The robot tips forward when its arm is stretched out, so the part that carries the battery should also be ballast: at least 4.5 kg, centred 85 mm or more behind the wheel axle. We need 30 a year.

Datum: axle centre projected on the floor, x rearward. The part stands on three 16 mm posts with M5 threads 12.5 mm deep, at (136, 0) and (64, ±48), tops at height 65. Two swivel casters bolt up against the same level, pivots at (116, ±72), four M4 screws each on a 36 mm square. The battery, 76 × 160 × 75 mm and 2.1 kg, lies on top, centred at x 109. Its strap takes M4 screws at (109, ±95).

Wheel springs and a deck plate come back to x 47, and the drive tyres to x 60 at y ±133 to ±157. The outer shell leaves a radius of 178 mm, but its charging contacts reach in to x 164 at y ±30. The battery's underside may be up to 100 mm above the floor. Indoor air, dry.

Ballast and carrier are one piece, so the mass costs no extra brackets. Steel S235 is cheap and dense. The outline fills the room between x 52 and 148 and is 244 mm wide, with the rear corners cut off to stay inside the shell. That is about 22,400 mm², or 0.176 kg for each millimetre of thickness. 4.5 kg would need 26 mm; 30 mm gives about 5.2 kg, centred 98 mm behind the axle.

At that thickness the outline is plasma-cut, with 10 mm corner radii, and all holes are drilled afterwards for position. Zinc plating keeps rust off.

The three post screws are countersunk in the top, so the battery can lie flat over the rear one. An M5 × 40 passes the 30 mm and leaves 10 mm in the post. Caster and strap threads are M4, blind and 8 mm deep. The plate is thick enough that no nuts are needed.

The model, in build123d:

```python
"""Battery plate. X and Y run from the axle's centre; Z is 0 at the plate's underside, 65 mm above the floor."""

import math
from collections import namedtuple
from build123d import *

STEEL = 5
CASTER_AT = {-1: (126, 52), 1: (116, 72)}
CASTER_PITCH = (36, 36)
CASTER_POSTS = {-1: [(138, 0), (80, 72), (80, -72)], 1: [(136, 0), (64, 48), (64, -48)]}
BATTERY_PLATE, BATTERY_PLATE_T = [(52, -122), (120, -122), (148, -88), (148, 88), (120, 122), (52, 122)], 30  # with the battery it balances the outstretched arm
BATTERY_X = 109
STRAP_SCREW = 95
PITCH = {2.5: 0.45, 3: 0.5, 4: 0.7, 5: 0.8, 6: 1}
CLEAR = {2.5: 2.9, 3: 3.4, 4: 4.5, 5: 5.5, 6: 6.6}
SINK = 2.24
DRILL_POINT = 118
UP = (0, 0, 1)
DOWN = (0, 0, -1)
Bore = namedtuple("Bore", "at along d depth tap thread sink counter ream blind", defaults=(0, 0, 0, None, False, False))


def tapped(at, along, size, depth, blind=True):
    """A blind thread is drilled three pitches deeper."""
    return Bore(at, along, round(size - PITCH[size], 2), depth + 3 * PITCH[size] * blind, size, depth, blind=blind)


def clearance(at, along, size, depth, sunk=False, counter=None):
    return Bore(at, along, CLEAR[size], depth, sink=SINK * size * sunk, counter=counter)


def corners_of(width, height):
    return [(i * width / 2, k * height / 2) for i in (-1, 1) for k in (-1, 1)]


def drill(holes):
    """Takes the holes out of the part that is being built."""
    tools = []
    for h in holes:
        if h.tap:
            side = [(h.tap / 2, -1), (h.tap / 2, h.thread)] + [(h.d / 2, h.thread), (h.d / 2, h.depth)] * h.blind
        elif h.sink:
            side = [(h.sink / 2, -1), (h.sink / 2, 0), (h.d / 2, (h.sink - h.d) / 2), (h.d / 2, h.depth)]
        elif h.counter:
            side = [(h.counter[0] / 2, -1), (h.counter[0] / 2, h.counter[1]), (h.d / 2, h.counter[1]), (h.d / 2, h.depth)]
        else:
            side = [(h.d / 2, -1), (h.d / 2, h.depth)]
        tip = h.depth + h.blind * h.d / 2 / math.tan(math.radians(DRILL_POINT / 2))
        outline = Wire.make_polygon([(r, 0, z) for r, z in [(0, -1), *side, (0, tip)]])
        tools.append(Plane(h.at, z_dir=h.along) * Solid.revolve(Face(outline), 360, Axis.Z))
    add(tools, mode=Mode.SUBTRACT)


SIDES = (-1, 1)


def polygon_outline(corners, radius):
    with BuildSketch() as outline:
        Polygon(*corners, align=None)
        fillet(outline.vertices(), radius)
    return outline.sketch


def caster_spots(end):
    return [(CASTER_AT[end][0] + x, s * CASTER_AT[end][1] + y, 0) for s in SIDES for x, y in corners_of(*CASTER_PITCH)]


CASTER_POST_HOLES = {end: [clearance((x, y, t), DOWN, 5, t, sunk=True) for x, y in CASTER_POSTS[end]] for end, t in ((-1, STEEL), (1, BATTERY_PLATE_T))}
BATTERY_PLATE_HOLES = CASTER_POST_HOLES[1] + [tapped(at, UP, 4, 8) for at in caster_spots(1)] + [tapped((BATTERY_X, s * STRAP_SCREW, BATTERY_PLATE_T), DOWN, 4, 8) for s in SIDES]
outline = polygon_outline(BATTERY_PLATE, 10)
thickness = BATTERY_PLATE_T
holes = BATTERY_PLATE_HOLES

with BuildPart() as piece:
    extrude(outline, thickness, dir=UP)
    drill(holes)

result = piece.part
```
